Each of a drone's six arms plugs into a socket on the hub, and a ring turned by a gloved hand has to pull the joint shut and stay tight in flight. From the socket's front face, an external M44 x 1 thread runs back 9 mm, a groove with an O-ring of 42 x 1.5 mm (groove floor 42.4 mm across) lies 9 to 11 mm back, and a shoulder 47 mm across follows at 12.5 mm. In front of the face sits the arm's flange, 42.4 mm across and 3 mm thick, and from it the 38 mm arm tube leads outward. Behind the flange, the arm's pilot fits the socket's bore with 0.05 mm of play on two lands, whose middles lie 18 mm apart. A rotor pulls up with 74 N, 409 mm out from the face, and 300 rings are needed a year.

The rotor bends the joint with 74 N x 409 mm = 30 N m. If the ring alone kept the flange shut all round, it would have to pull with 4 x 30 N m / 42 mm = 2.9 kN, which a 44 mm thread bears easily. But a gloved hand doesn't give that: with friction of 0.15, some 5 N m on the ring pulls with 5 N m / 7 mm = 0.7 kN. So at full thrust the flange's rim starts to lift on one side, but there it pulls on the ring's lip, with some 30 N m / (3.14 x 20 mm x 20 mm) = 24 N per millimetre of rim. On the 1.9 mm of wall under the flutes that is 13 N/mm2, which stretches the ring's 19 mm by 13 / 70000 x 19 mm = 0.004 mm. With the give of lip and thread, the gap stays near 0.01 mm. The pilot's play would let the rim lift by about 0.1 mm before both lands bear, so the ring bears the bending as long as it is tight. If it works loose, the pilot takes over, with 30 N m / 18 mm = 1.7 kN on each land. So grip and wear decide the shape.

I turn it from 6061-T6 tube and hard anodise it, since the thread is worked at every trip. It is 50 mm across and 19 mm long. A 4 mm lip with a 38.6 mm bore passes the tube and bears on the flange's rim. About 8 mm of thread engages, and the mouth stops 0.5 mm short of the shoulder, so the ring always tightens on the flange.

The mouth is bored to 44.8 mm. There it squeezes the O-ring from 1.5 to 1.2 mm, a brake against vibration. Twenty milled flutes, 0.9 mm deep, give the glove its hold.

The part in build123d (millimetres):

```python
"""Lock collar. z = 0 is its mouth, 12 mm behind the socket's face once tight, and Z points outward along the arm."""

import math
from build123d import *

LOCK_THREAD = 44
COLLAR_D, COLLAR_LENGTH, COLLAR_LIP, COLLAR_BORE = 50, 19, 4, 38.6
COLLAR_MOUTH = (44.8, 3.3)
FLUTES, FLUTE_R, FLUTE_DEPTH, FLUTE_LENGTH = 20, 3.175, 0.9, 12.5


def sin(degrees):
    return math.sin(math.radians(degrees))


def cos(degrees):
    return math.cos(math.radians(degrees))


def polar(radius, angle, *rest):
    return (radius * cos(angle), radius * sin(angle), *rest)


def ring_of(radius, count, start=0):
    return [polar(radius, start + 360 * k / count) for k in range(count)]


CUT = Mode.SUBTRACT


def outline(points, plane=Plane.XY):
    """A closed polygon; a third number rounds that corner."""
    with BuildSketch(plane) as sketch:
        with BuildLine():
            Polyline(*[p[:2] for p in points], close=True)
        make_face()
        for x, y, radius in (p for p in points if len(p) == 3):
            fillet(sketch.vertices().sort_by_distance((x, y))[0], radius)
    return sketch.sketch


def turned(profile, mode=Mode.ADD):
    """A body of revolution about Z, from (diameter, z) corners."""
    revolve(outline([(d / 2, *rest) for d, *rest in profile], Plane.XZ), Axis.Z, mode=mode)


def posts(d, z0, z1, places=((0, 0),), mode=Mode.ADD):
    with Locations(*[(x, y, (z0 + z1) / 2) for x, y in places]):
        Cylinder(d / 2, abs(z1 - z0), mode=mode)


def holes(d, z0, z1, places=((0, 0),)):
    posts(d, z0, z1, places, CUT)


COLLAR_SEAT = COLLAR_LENGTH - COLLAR_LIP
COLLAR_RIM = [(COLLAR_D - 1, 0), (COLLAR_D, 0.5), (COLLAR_D, COLLAR_LENGTH - 1.5)]
COLLAR_BACK = [(COLLAR_D - 3, COLLAR_LENGTH), COLLAR_RIM[-1]]
COLLAR_LEAD = [(COLLAR_MOUTH[0] + 0.8, 0), (COLLAR_MOUTH[0], 0.7), COLLAR_MOUTH, (LOCK_THREAD, COLLAR_MOUTH[1])]
COLLAR_RELIEF = (LOCK_THREAD + 0.4, COLLAR_SEAT - 3, COLLAR_SEAT)
FLUTE_CENTRE = COLLAR_D / 2 + FLUTE_R - FLUTE_DEPTH

with BuildPart() as part:
    turned(COLLAR_RIM + [COLLAR_BACK[0], (COLLAR_BORE, COLLAR_LENGTH), (COLLAR_BORE, COLLAR_SEAT), (LOCK_THREAD, COLLAR_SEAT)] + COLLAR_LEAD[::-1])
    holes(*COLLAR_RELIEF)
    holes(2 * FLUTE_R, 0, FLUTE_LENGTH, ring_of(FLUTE_CENTRE, FLUTES))

result = part.part
```
